Two spinning rubber tyres throw coated rice, grains up to 10 × 6 mm, down into mud from a drone, and this body guides the seed to them and carries them. From the point midway between the tyres, z up, they are 40 mm across and 20 mm wide, centred at y = ±21.75 mm with axes along x, and each can swing 3 mm outward. Their motors sit on plates against the face x = −17, held by M4 shoulder screws at y = ±21.75, z = 32 and −28. The top enters a socket 34.5 × 30.5 mm and 16 mm deep, from z = 40 to 56, with 2.9 mm screws from both y sides at x = ±13.5, z = 48; a light sensor looks across the outlet at z = −43, and a vibrator 10 mm across sits on the motor face at z = 31. We need 200 a year, proof against dust and mud.

Seed bridges where a channel narrows, so the way stays 20 mm square from top to nozzle, just as wide as the tyres. Only the last 3 mm at the top flare to 22 mm, to catch seed cleanly. The grains fall straight onto the tyres, with no further narrowing before them.

The neck is 34 × 30 mm, which slips into the socket with 0.25 mm a side. The wheel chamber is open toward the motors, so tyres and motors go in together from one face. It leaves 1 mm round each tyre and follows its 3 mm swing, and its walls are 2 mm thick, but for the web between its two bores, beside the way, which thins to 1.5 mm.

The shoulder screws are undone for service, so their holes take brass inserts. The nozzle has a slit 2 mm high for the sensor's light, and a shallow recess seats the vibrator.

It is sintered in PA12, because the chamber and the way cross inside.

The part in CadQuery (millimetres):

```python
"""Launcher housing. The seed falls straight onto the two tyres, which span its way and draw it through; there is no throat for it to bridge."""

import cadquery as cq

WALL = 2  # round the wheel chamber and the nozzle
PILOT = 2.3
LEAD_IN = 0.6  # chamfer round the top of the neck, which leads it into its socket
NECK_Z = (40, 56)
COLUMN = (34, 30)
NOZZLE_Z = -48
NECK_SCREWS = [(x, 48) for x in (-13.5, 13.5)]
TYRE_D = 40
TYRE_W = 20
NIP = 3.5
NIP_GIVE = 3
WHEEL_Y = (TYRE_D + NIP) / 2
CARRIER_PIVOT = 32
CARRIER_GUIDE = -28
SEED_WAY = TYRE_W  # square, and as wide as the tyres from the neck to the nozzle
SENSOR_Z, VIBRATOR_Z = -43, 31


def level(z):
    return cq.Workplane("XY", origin=(0, 0, z))


def across(y):
    """The plane of x and z at y; its normal points to -y."""
    return cq.Workplane("XZ", origin=(0, y, 0))


def lengthwise(x):
    """The plane of y and z at x."""
    return cq.Workplane("YZ", origin=(x, 0, 0))


def block(x, y, z, radius):
    """A box centred on the z axis over the range z, with rounded upright edges."""
    return level(z[0]).rect(x, y).extrude(z[1] - z[0]).edges("|Z").fillet(radius)


SIDES = (-1, 1)
CARRIER_PINS = [(side * WHEEL_Y, z) for side in SIDES for z in (CARRIER_PIVOT, CARRIER_GUIDE)]

face, back, r, nozzle = -COLUMN[0] / 2, TYRE_W / 2 + 1.5, TYRE_D / 2 + 1, SEED_WAY + 2 * WALL

neck = block(COLUMN[0], COLUMN[1], (NECK_Z[0] - 3, NECK_Z[1]), 1).faces(">Z").edges().chamfer(LEAD_IN)
chamber = lengthwise(face).slot2D(2 * (WHEEL_Y + NIP_GIVE + r + WALL), 2 * (r + WALL)).extrude(back + WALL - face)
carrier_posts = (
    lengthwise(face)
    .pushPoints([(side * WHEEL_Y, (CARRIER_PIVOT + CARRIER_GUIDE) / 2) for side in SIDES])
    .slot2D(CARRIER_PIVOT - CARRIER_GUIDE + 11, 11, 90)
    .extrude(back + WALL - face)
)
part = (
    neck.union(chamber)
    .union(carrier_posts)
    .union(block(COLUMN[0], nozzle, (SENSOR_Z + 8, NECK_Z[0]), 3))
    .union(block(nozzle, nozzle, (NOZZLE_Z, SENSOR_Z + 10), 2))
)

wheel_room = (
    lengthwise(face)
    .pushPoints([(side * (WHEEL_Y + NIP_GIVE / 2), 0) for side in SIDES])
    .slot2D(NIP_GIVE + 2 * r, 2 * r)
    .extrude(back - face)
)
seed_way = (
    level(NOZZLE_Z)
    .rect(SEED_WAY, SEED_WAY)
    .workplane(offset=NECK_Z[1] - 3 - NOZZLE_Z)
    .rect(SEED_WAY, SEED_WAY)
    .workplane(offset=3)
    .rect(SEED_WAY + 2, SEED_WAY + 2)
    .loft(ruled=True)
)
part = part.cut(wheel_room).cut(seed_way)

part = part.cut(lengthwise(face).pushPoints(CARRIER_PINS).circle(5 / 2).extrude(6))  # heat-set inserts M4
part = part.cut(lengthwise(face).pushPoints(CARRIER_PINS).circle(4.2 / 2).extrude(9))
for side in SIDES:
    part = part.cut(across(side * COLUMN[1] / 2).pushPoints(NECK_SCREWS).circle(PILOT / 2).extrude(side * 9))
part = part.cut(level(SENSOR_Z).box(SEED_WAY - 4, nozzle, 2))  # the seed sensor's curtain of light
part = part.cut(lengthwise(face).center(0, VIBRATOR_Z).circle(10.2 / 2).extrude(2))

result = part
```
